- Emergency end stop inside an electric cylinder, for when the control overruns.
- Heights are from the floor of its seat, which is flat aluminium.
- The seat is Ø42 and 3 mm deep, with a groove Ø42.9 × 1.5 mm at the floor. Above it the pocket widens to Ø47 and ends in a metal face at 8 mm.
- A Ø16 screw spins through the middle; the floor has an 18 mm hole for it.
- A flat plate, Ø51 with an 18 mm bore, comes down on the stop. In normal work it never comes below 17 mm.
- The moving mass brings 6 J, and the drive keeps pushing with 4.1 kN. The plate should stop before it reaches the metal face.
- It must stay in place without glue or screws. 360 a year.

A ring of polyurethane, 95 Shore A, can take this blow in a few millimetres and spring back. It is turned from bar.

It is 12 mm high, so the plate travels 5 mm past its normal end before touching, and is then 4 mm from metal. The ring cannot use all of that, as rubber bulges but hardly loses volume: it has 12.0 cm³, and with the plate on the metal face only 11.3 cm³ would be left around the screw. It fills its room and turns hard at about 3.6 mm. At an estimated 3 mm the ring has to absorb 6 + 4.1 × 3 = 18 J, which means about 12 kN at the end of a straight-line rise. Over the ring's 1,000 mm² that is 12 MPa at 25% squeeze. This remains to be tested.

The body is Ø41.9, which leaves about 2.5 mm all round in the wider pocket for the rubber to bulge. The 22 mm bore keeps 3 mm from the screw for the same reason. Both gaps are tight: at 3 mm of squeeze the ring fills about nine tenths of the room under the plate, so it will press on the pocket's wall or on the screw, and the force may end above 12 kN. The test must look at both. A bead at the foot, Ø42.7 × 1.2 mm, snaps into the groove. Edges have 0.5 mm chamfers, which help it past the seat's mouth.

CAD program (build123d, mm):

```python
"""Rear buffer."""

from build123d import *

LEAD_IN = 0.5
REAR_BUFFER = (42, 22, 12)
BEAD = 0.35
BEAD_W = 1.2


def beaded_section(outside, height):
    return [(outside + 2 * BEAD, 0, LEAD_IN), (outside + 2 * BEAD, BEAD_W), (outside - 0.1, BEAD_W), (outside - 0.1, height, LEAD_IN)]


def buffer_section(outside, bore, height):
    return beaded_section(outside, height), [(bore, 0, LEAD_IN), (bore, height, LEAD_IN)]


def chamfered(outside, inside=None):
    """The corners of a half section as (radius, height), with its chamfers worked in."""
    inside = inside or [(0, outside[0][1]), (0, outside[-1][1])]
    loop, points = [*outside, *inside[::-1]], []
    for k, (d, z, *edge) in enumerate(loop):
        here = Vector(d / 2, z)
        towards = [(Vector(n[0] / 2, n[1]) - here).normalized() * edge[0] for n in (loop[k - 1], loop[(k + 1) % len(loop)])] if edge else [Vector()]
        points += [((here + t).X, (here + t).Y) for t in towards]
    return points


def half_section(outside, inside=None, plane=Plane.XZ):
    with BuildSketch(plane) as s:
        Polygon(*chamfered(outside, inside), align=None)
    return s.sketch


def make_round(outside, inside=None):
    with BuildPart() as p:
        revolve(half_section(outside, inside), Axis.Z)
    return p.part


result = make_round(*buffer_section(*REAR_BUFFER))
```
